This piece turns a robot's base by belt, and houses the reducer of its second motor. Heights are from the face of the turn bearing's inner ring (bore 60, land 74.4), which it must clamp.

- Below: a hub, bore 38, ending at -0.5, with M4 threads on a 50 mm circle at -30, 30, 90, 150 and 210°.
- A 24 mm shaft comes up through a 24 × 32 × 4 seal.
- Reducer ring: seat at 19, pilot 38, outside 50, six M3 on 44. Its cup, 35.6 across, reaches down to 1.5.
- Motor: face at 41, four M4 on a 50 mm square. A closing ring of 58 mm, with a 60 × 1.5 flange, sits under it.
- Belt: AT3, 10 wide, 84 teeth, from 11.5 to 21.5. The fixed deck ends at 8.
- Three 2.6 mm cables and one of 1.4 mm rise in the hub at radius 25.5, -90°, and must stay out of the grease.
- A cable bracket, two M3 at x = ±8, height 34, bears on a face at y = -37.5.

Peak torque 14 N·m. Module gear hobs only.

Belt wheel, reducer housing and motor mount share one axis, so I make them one piece, turned from 6061 bar. The belt pulls with only 14 / 0.0401 = 349 N.

A pilot 5 mm long centres it in the hub's bore and holds the shaft seal. The neck above is 68 mm across, so it presses on the bearing's inner ring and stays off the outer one. The hub ends 0.5 mm lower, so the five M4 screws really clamp the ring.

Inside, a 38 mm bore centres the reducer and leaves 0.4 mm under its cup. Above it, a 58 mm room takes the closing ring.

The cables can't pass through the grease. A pocket in the underside leads them from radius 25.5 to 33.7, where a 6.2 mm hole rises outside the room. Left dry, the five M4 screw holes would let grease down from the room into the 0.5 mm gap over the hub, which is open to this pocket. So the screws go in with liquid gasket under their heads, and get it afresh whenever they have been out.

Teeth start at 9 mm, above the deck, and run to the top, which lets the hob pass straight through. They measure 79.8 mm over the tips and are topped on the lathe. A milled flat carries the bracket.

The model, in CadQuery:

```python
"""Turn pulley."""

from math import acos, cos, degrees, hypot, pi, radians, sin, tan
import cadquery as cq


def polar(radius, angle):
    return radius * cos(radians(angle)), radius * sin(radians(angle))


CLOSE_FIT = 0.01
LEAD = 0.5  # lead-in of bores and pilots
NIP = 0.1  # where two pieces only just clear
PITCH = {3: 0.5, 4: 0.7}  # ISO metric
CLEAR = {4: 4.5}
SIX = range(0, 360, 60)
BELT_PITCH = 3
CORD_OFF = 0.2  # AT3
GROOVE_DEEP, GROOVE_W = 1, 2.05  # AT3 groove, and its width at half depth: the belt's teeth, 1.1 high, seat on its floor between flanks of 25 degrees
HOB_MODULE, HOB_ANGLE = 0.9, 20  # this hob, stepped round to that width, cuts the flanks within 0.05; the teeth are then topped on the lathe
TURN_TEETH = 84


def tip_r(teeth):
    return BELT_PITCH * teeth / 2 / pi - CORD_OFF


def half_groove(teeth, r):
    """Half the angle that a groove takes at this radius, in radians."""
    base_r, middle = HOB_MODULE * teeth / 2 * cos(radians(HOB_ANGLE)), tip_r(teeth) - GROOVE_DEEP / 2
    here, there = (tan(acos(base_r / v)) - acos(base_r / v) for v in (r, middle))
    return GROOVE_W / 2 / middle + here - there


HUB_SHOULDER_D = 68
HUB_LIP_D = 38
HUB_PCD, HUB_SCREWS, CABLE_R, CABLE_BORE = 50, range(-30, 270, 60), 25.5, 6.2
TURN_NECK_L, TURN_PULLEY_H, TURN_PILOT_H = 9, 41, 5
SPLINE_SEAT_Z, SPLINE_ROOM_D, CUP_CLEAR = 19, 58, 0.4
MOTOR_RING_D = 60
MOTOR_RING_FLANGE = 1.5
SHAFT_SEAL = (24, 32, 4)
RISER_R, CABLE_POCKET_W, CABLE_POCKET_H = 33.7, 7, 15  # the cables cross under the grease room and rise outside it
SPLINE_T = 6
SPLINE_PILOT_D = 38
SPLINE_PCD = 44
CUP_H = 23.5
REACH_FRAME = 60
REACH_HOLES = 50
BRACKET_Y = -37.5
BRACKET_FOOT = 12
BRACKET_SCREWS, BRACKET_SCREW_Z = (-8, 8), -7
M4_SEAT = (7.6, 4.5)


def tapped(d, depth):
    """A tapped hole, down from the origin, with its core drilled deeper."""
    r = round(d - PITCH[d] + 0.01, 1) / 2
    drill_depth, tip = depth + 3 * PITCH[d] + 0.5, r / tan(radians(59))
    return (
        cq.Workplane("XZ")
        .polyline([(0, 0), (d / 2, 0), (d / 2, -depth), (r, -depth), (r, -drill_depth), (0, -drill_depth - tip)])
        .close()
        .revolve(360, (0, 0, 0), (0, 1, 0))
        .val()
    )


def chamfered(points):
    """Corners (r, z), or (r, z, chamfer), as a plain list of points."""
    plain = []
    for before, p, after in zip(points[-1:] + points[:-1], points, points[1:] + points[:1]):
        if len(p) == 2:
            plain.append(p)
            continue
        for other in (before, after):
            share = p[2] / hypot(other[0] - p[0], other[1] - p[1])
            plain.append((p[0] + share * (other[0] - p[0]), p[1] + share * (other[1] - p[1])))
    return plain


def tooth_groove(teeth, height):
    """One hobbed groove of a pulley, on the x axis."""
    radii = (tip_r(teeth) - GROOVE_DEEP, tip_r(teeth) - GROOVE_DEEP / 2, tip_r(teeth) + NIP / 2)
    left, right = ([polar(r, side * degrees(half_groove(teeth, r))) for r in radii] for side in (1, -1))
    return (
        cq.Workplane("XY")
        .moveTo(*left[0])
        .threePointArc(left[1], left[2])
        .lineTo(tip_r(teeth) + 1, 0)
        .lineTo(*right[2])
        .threePointArc(right[1], right[0])
        .threePointArc((radii[0], 0), left[0])
        .close()
        .extrude(height)
        .val()
    )


SEAL_SEAT_Z = SHAFT_SEAL[2] + LEAD - TURN_PILOT_H


def turn_pulley_section():
    pilot_r, r, ring_z, floor = (HUB_LIP_D - CLOSE_FIT) / 2, tip_r(TURN_TEETH), TURN_PULLEY_H - MOTOR_RING_FLANGE, SPLINE_SEAT_Z + SPLINE_T - CUP_H - CUP_CLEAR
    seal_r, way_r = SHAFT_SEAL[1] / 2, SHAFT_SEAL[0] / 2 + 1.5
    return [(seal_r, -TURN_PILOT_H, LEAD), (pilot_r, -TURN_PILOT_H, LEAD), (pilot_r, 0), (HUB_SHOULDER_D / 2, 0, 0.3), (HUB_SHOULDER_D / 2, TURN_NECK_L), (r, TURN_NECK_L),
            (r, TURN_PULLEY_H), (MOTOR_RING_D / 2, TURN_PULLEY_H), (MOTOR_RING_D / 2, ring_z), (SPLINE_ROOM_D / 2, ring_z, LEAD), (SPLINE_ROOM_D / 2, SPLINE_SEAT_Z),
            (SPLINE_PILOT_D / 2, SPLINE_SEAT_Z, 0.3), (SPLINE_PILOT_D / 2, floor, 1), (way_r, floor), (way_r, SEAL_SEAT_Z), (seal_r, SEAL_SEAT_Z)]


neck = cq.Workplane("XY", origin=(0, 0, TURN_NECK_L))
spline_seat = cq.Workplane("XY", origin=(0, 0, SPLINE_SEAT_Z))
top = cq.Workplane("XY", origin=(0, 0, TURN_PULLEY_H))
bracket_face = cq.Workplane("XZ", origin=(0, BRACKET_Y, TURN_PULLEY_H))

groove = tooth_groove(TURN_TEETH, TURN_PULLEY_H - TURN_NECK_L)
spline_hole = tapped(3, 7.5)
motor_hole = tapped(4, 9)
bracket_hole = tapped(3, 6)

pulley = cq.Workplane("XZ").polyline(chamfered(turn_pulley_section())).close().revolve(360, (0, 0, 0), (0, 1, 0))
pulley = pulley.copyWorkplane(neck).polarArray(0, 0, 360, TURN_TEETH).cutEach(lambda loc: groove.moved(loc), True)

# cable pocket
pulley = (
    pulley.copyWorkplane(cq.Workplane("XY"))
    .pushPoints([(0, -(CABLE_R + RISER_R) / 2)])
    .slot2D(RISER_R - CABLE_R + CABLE_POCKET_W, CABLE_POCKET_W, 90)
    .cutBlind(CABLE_POCKET_H)
)

# bracket foot
pulley = pulley.cut(
    cq.Workplane("XY")
    .box(REACH_FRAME, BRACKET_FOOT, BRACKET_FOOT + 1, centered=(True, False, False))
    .translate((0, BRACKET_Y - BRACKET_FOOT, TURN_PULLEY_H - BRACKET_FOOT - 1))
)

# hub
pulley = (
    pulley.copyWorkplane(spline_seat)
    .pushPoints([polar(HUB_PCD / 2, a) for a in HUB_SCREWS])
    .cboreHole(CLEAR[4], *M4_SEAT, SPLINE_SEAT_Z)  # liquid gasket under the screw heads keeps the grease in
)

# cable way
pulley = (
    pulley.copyWorkplane(top)
    .pushPoints([(0, -RISER_R)])
    .hole(CABLE_BORE, TURN_PULLEY_H - CABLE_POCKET_H + 1)
)

# circular spline
pulley = (
    pulley.copyWorkplane(spline_seat)
    .pushPoints([polar(SPLINE_PCD / 2, a) for a in SIX])
    .cutEach(lambda loc: spline_hole.moved(loc), True)
)

# reach motor
pulley = (
    pulley.copyWorkplane(top)
    .rarray(REACH_HOLES, REACH_HOLES, 2, 2)
    .cutEach(lambda loc: motor_hole.moved(loc), True)
)

# bracket
pulley = (
    pulley.copyWorkplane(bracket_face)
    .pushPoints([(x, BRACKET_SCREW_Z) for x in BRACKET_SCREWS])
    .cutEach(lambda loc: bracket_hole.moved(loc), True)
)

result = pulley
```
